- Half of the housing round a remote-controlled cargo hook. The load hangs on steel plates inside, never on the housing.
- Datum: the joint plane z = 0; y points up the rope. The other half's rim is 108 x 118 mm, with 9 mm corners.
- Steel plate: outer face at z = 7.2, 64 mm wide, from y = 53 down and out through the bottom. M3 threads at (±23, 20).
- Jaw: turns about (0, −38), within 4 mm of the joint plane, and swings 60° out to the side.
- Servo: 20 x 55 mm in plan, centred at (0, −28), reaching up to z = 50.4.
- Rope: 8 mm, enters at the top on the centreline. It is spliced into an eye round a 14 mm spacer at (0, 42), so two legs pass the rim.
- Gets dropped on stony ground; rain and mud.
- 20,000 a year.

The shell has to take knocks, not load, so I mould it as a plain cup in PA6-GF30, with a 2.5 mm wall and rounded edges. It is 56 mm deep, which leaves 3 mm between the servo and the roof if the housing lands on its face.

Two wells lead M3 screws down to the steel plate, and their floors rest on it. The halves are thus each held to the steel, and a blow on one doesn't pry them apart.

The rim is cut back to z = 7.7 along the bottom and up both sides to y = −33. Plates and jaw come out there, and the jaw can swing to the side. A notch 34 mm wide at the top lets the rope's eye through: its two legs leave the spacer up to 14 + 2 x 8 = 30 mm across, so each has 2 mm to spare. In a notch of 16 mm, they would chafe on the edges and pull on the housing. The other half needs the same 34 mm notch, and I ask its designer for it. Walls, wells and notches all draw in one direction, so no slides are needed.

CAD program (CadQuery, mm):

```python
"""Hook shell."""

import math
import cadquery as cq

SHELL_WALL = 2.5
ROPE_D = 8
HOOK_SPACER_D = 14  # the rope's eye lies round it
HOOK_SIZE, HOOK_DEPTH, HOOK_WELLS = (108, 118), 56, [(-23, 20), (23, 20)]
HOOK_PLATE_T = 3.04
HOOK_GAP = 8.4
DRAFT = 1
CLEAR = {3: 3.4, 4: 4.5, 5: 5.5, 6: 6.6, 8: 9}


def cos(angle):
    return math.cos(math.radians(angle))


def tan(angle):
    return math.tan(math.radians(angle))


def rounded(w, h, r):
    return cq.Sketch().rect(w, h).vertices().fillet(r)


def shell(plan, height, draft, edge, wall=SHELL_WALL):
    """A cup that stands on z = 0 and closes at height; plan(inset) gives its rim."""
    outer, inner = (
        cq.Workplane("XY")
        .placeSketch(plan(inset / cos(draft)))
        .extrude(height - inset, taper=draft)
        .faces(">Z")
        .edges()
        .fillet(edge - inset)
        for inset in (0, wall)
    )
    return outer.cut(inner)


def drafted_discs(d, centres, z0, z1):
    """Discs that reach from z0 down to z1, narrowing by the draft as they go."""
    depth = z0 - z1
    cone = cq.Solid.makeCone(
        d / 2,
        d / 2 - depth * tan(DRAFT),
        depth,
        pnt=cq.Vector(0, 0, z0),
        dir=cq.Vector(0, 0, -1),
    )
    return cq.Workplane("XY").pushPoints(centres).eachpoint(lambda loc: cone.moved(loc))


def screw_wells(body, centres, top, foot, d):
    """Wells that bring screw heads from a shell's top down to the part under it."""
    well = 2 * d + 1.5 + 2 * (top - foot) * tan(DRAFT)
    holes = (
        cq.Workplane("XY", origin=(0, 0, foot))
        .pushPoints(centres)
        .circle(CLEAR[d] / 2)
        .extrude(SHELL_WALL)
    )
    return (
        body.union(drafted_discs(well + 4, centres, top - 1, foot))
        .cut(drafted_discs(well, centres, top, foot + SHELL_WALL))
        .cut(holes)
    )


HOOK_FACE = HOOK_GAP / 2 + HOOK_PLATE_T

w, h = HOOK_SIZE

# for jaw and plates
jaw_notch = (
    cq.Workplane("XY")
    .center(0, -h / 2)
    .rect(w + 4, 52)
    .extrude(HOOK_FACE + 0.5, taper=2)
)
# for both legs of the rope's eye
rope_notch = (
    cq.Workplane("XY")
    .center(0, h / 2)
    .rect(HOOK_SPACER_D + 2 * ROPE_D + 4, 10)
    .extrude(ROPE_D / 2 + 2, taper=2)
)

half = shell(
    lambda inset: rounded(w - 2 * inset, h - 2 * inset, 9 - inset), HOOK_DEPTH, 1.5, 5
)
half = screw_wells(half, HOOK_WELLS, HOOK_DEPTH, HOOK_FACE, 3)
half = half.cut(jaw_notch).cut(rope_notch)

result = half
```
